Each side of a robot's forearm has a belt drive under a cast cover, and the joint between cover and forearm must keep out dust and oil mist. Both faces are flat, and 0.8 mm is left between them when the screws are tight. The cover's outline has round ends, of radius 45 mm about the origin and 47 mm about x = −332. Its rim is about 4.5 mm wide, with bosses 15 mm wide at the screws. Six M4 screws pass at (40.3, 0), (−374.3, 0), (−232, ±41.7) and (−99, ±40.9). A round flange, 70 mm across, stands up through the joint at the origin. Nothing should show outside the cover. With two covers on each robot, 600 seals are needed a year.

For a flat joint that is opened for service, a cut sheet is easier to replace than sealant. I choose NBR, which stands oil, 1 mm thick: a 0.8 mm gap squeezes it by a fifth.

The outside follows the cover, 1 mm in from its edge. The band is 4 mm wide, so it covers the rest of the rim with half a millimetre to spare inside. A hole of 4.5 mm would cut through that band, so a lug 13 mm across surrounds each screw and leaves about 4 mm of rubber on its inner side; toward the outer edge 1.5 mm remains.

Cut flush with the cover, the seal would show. Rubber keeps its volume, so a 5 mm band, squeezed by a fifth, would spread to 6.25 mm, and about 0.6 mm of it would stand out all round the cover. The 4 mm band spreads by 0.5 mm a side, and so ends half a millimetre inside the cover's edge.

At the origin a 71 mm circle is cut out, half a millimetre clear of the flange all round. It trims the lug at the front screw, where 2.5 mm of rubber is left inside the hole. The shape is symmetrical about its long axis, so one piece fits both sides. Laser cutting needs no die.

CAD program (FreeCAD, mm):

```python
"""Forearm gasket."""

import math
import FreeCAD as App
import Part
from FreeCAD import Vector

GASKET_T = 1
GASKET_INSET = 1  # room inside the cover's edge for the squeezed rubber to spread
CLEAR = {3: 3.4, 4: 4.5, 5: 5.5, 6: 6.6, 8: 9, 10: 11, 12: 13.5, 14: 15.5}
FORK_REAR = -332
FORK_REAR_R = 47
FORK_R = 45
SIDE_COVER_WALL = 4
J5_REDUCER_FLANGE = 70  # flat strain wave, size 20
SIDE_SCREW_XS = (-232, -99)
SIDE_SCREW_INSET = 4.7


def polar(r, angle, at=(0, 0)):
    return Vector(at[0] + r * math.cos(math.radians(angle)), at[1] + r * math.sin(math.radians(angle)), 0)


def hull(circles, inset=0):
    """The face inside a band round circles (x, y, r), which are listed anticlockwise."""
    pairs = list(zip(circles, [*circles[1:], circles[0]]))
    normals = [math.degrees(math.atan2(b[1] - a[1], b[0] - a[0]) - math.acos((a[2] - b[2]) / math.dist(a[:2], b[:2]))) for a, b in pairs]
    edges = []
    for (a, b), before, after in zip(pairs, [normals[-1], *normals], normals):
        arc = [polar(a[2] - inset, t, a) for t in (before, before + (after - before) % 360 / 2, after)]
        edges += [Part.Arc(*arc).toShape(), Part.LineSegment(arc[2], polar(b[2] - inset, after, b)).toShape()]
    return Part.Face(Part.Wire(edges))


def disc(d, at=(0, 0)):
    """A disc as thick as the gasket, with its seam on the -x side."""
    centre = Vector(at[0], at[1], 0)
    return Part.makeCylinder(d / 2, GASKET_T, centre).rotated(centre, Vector(0, 0, 1), 180)


SIDE_SPOTS = [(FORK_R - SIDE_SCREW_INSET, 0), (FORK_REAR - FORK_REAR_R + SIDE_SCREW_INSET, 0),
              *((x, side * (FORK_R + (FORK_REAR_R - FORK_R) * x / FORK_REAR - SIDE_SCREW_INSET)) for x in SIDE_SCREW_XS for side in (1, -1))]
FORK = [(0, 0, FORK_R), (FORK_REAR, 0, FORK_REAR_R)]


def gasket(outline, opening, spots, screw):
    sheet = outline.extrude(Vector(0, 0, GASKET_T)).cut(opening)
    for spot in spots:
        sheet = sheet.cut(disc(CLEAR[screw], spot))
    return sheet.removeSplitter()


def lugged(opening, spots, d):
    """An opening less the lugs round its screws."""
    for spot in spots:
        opening = opening.cut(disc(d, spot))
    return opening


SIDE_RELIEF = J5_REDUCER_FLANGE + 2  # clears the J5 flange

opening = hull(FORK, SIDE_COVER_WALL + 1).extrude(Vector(0, 0, GASKET_T))
opening = lugged(opening, SIDE_SPOTS, 13).fuse(disc(SIDE_RELIEF - 1)).removeSplitter()

result = gasket(hull(FORK, GASKET_INSET), opening, SIDE_SPOTS, 4)
Part.show(result)
```
